A stepper motor with a ball screw for its shaft hangs the vertical slide of a small mill, and this part carries the motor. Datum is the screw's axis at the level of the column's top. The column's end is 100 mm wide and reaches from 21 to 72 mm behind the axis, tapped M5 at 29 and 64 mm behind it, 41 mm to each side. A 10 mm plate in front of the column ends at the same level; a groove in its face, 35 mm wide, 4.5 mm deep and open at the top, lets the nut by. The motor is 56.4 mm square, with a 38.1 mm pilot and M5 screws on a 47.14 mm square. It is lowered in with the nut already on the screw, and the nut's flange is 38 mm across, with two flats 30 mm apart, one of them toward the groove. Thrust is 800 N, at peak 1,600 N, up or down. Build 40 a year.

The motor hangs out in front of the column, so this is a short cantilever. At peak, 1,600 N acts 29 mm ahead of the front screws. With 10 mm of 6061 and the two counterbores taken off the 100 mm width, that gives 46,400 / 1,350 = 34 MPa, well within the alloy.

The plate is 104 x 100 mm, flush with the column behind and 4 mm longer than the motor in front. Its bore is 38.2 mm right through: it centres the motor's pilot and also lets the nut's 38 mm flange pass, so motor, screw and nut go in as one.

The motor's four M5 threads go through the plate. The four column screws are sunk 5.5 mm.

CAD program (CadQuery, mm):

```python
"""Top plate."""

import cadquery as cq

CLEARANCE = {2: 2.2, 2.5: 2.7, 3: 3.4, 4: 4.5, 5: 5.5, 6: 6.6}
COUNTERBORE = {2: 4.2, 2.5: 5.2, 3: 6.2, 4: 7.8, 5: 9.5, 6: 11}
LEAD_IN = 0.4
NEMA_HOLES = 47.14
NEMA_PILOT = 38.1
Z_HALF = 50
PLATE_X = (729, 739)
COLUMN_X, COLUMN_NODES = (PLATE_X[1], 790), ((747, 782), 41)
TOP_X, TOP_T = (686, COLUMN_X[1]), 10
Z_SCREW_X = 718


def size(span):
    return abs(span[1] - span[0])


def both(half, centre=0):
    return centre - half, centre + half


MOTOR_SCREWS = 5
TOP_SCREWS = 5

plate = (
    cq.Workplane("XY", origin=(TOP_X[0] - Z_SCREW_X, 0, 0))
    .box(size(TOP_X), 2 * Z_HALF, TOP_T, centered=(False, True, False))
    .edges("|Z")
    .fillet(3)
)

# A fitted bore with its lead-in.
plate = (
    plate.faces(">Z")
    .workplane(origin=(0, 0, TOP_T))
    .hole(NEMA_PILOT + 0.1)
    .faces(">Z")
    .edges(cq.selectors.RadiusNthSelector(-1))
    .chamfer(LEAD_IN)
)

plate = (
    plate.faces(">Z")
    .workplane(origin=(0, 0, TOP_T))
    .rarray(NEMA_HOLES, NEMA_HOLES, 2, 2)
    .hole(MOTOR_SCREWS)
)

plate = (
    plate.faces(">Z")
    .workplane(origin=(0, 0, TOP_T))
    .pushPoints([(x - Z_SCREW_X, y) for x in COLUMN_NODES[0] for y in both(COLUMN_NODES[1])])
    .cboreHole(CLEARANCE[TOP_SCREWS], COUNTERBORE[TOP_SCREWS], 5.5)
)

result = plate
```
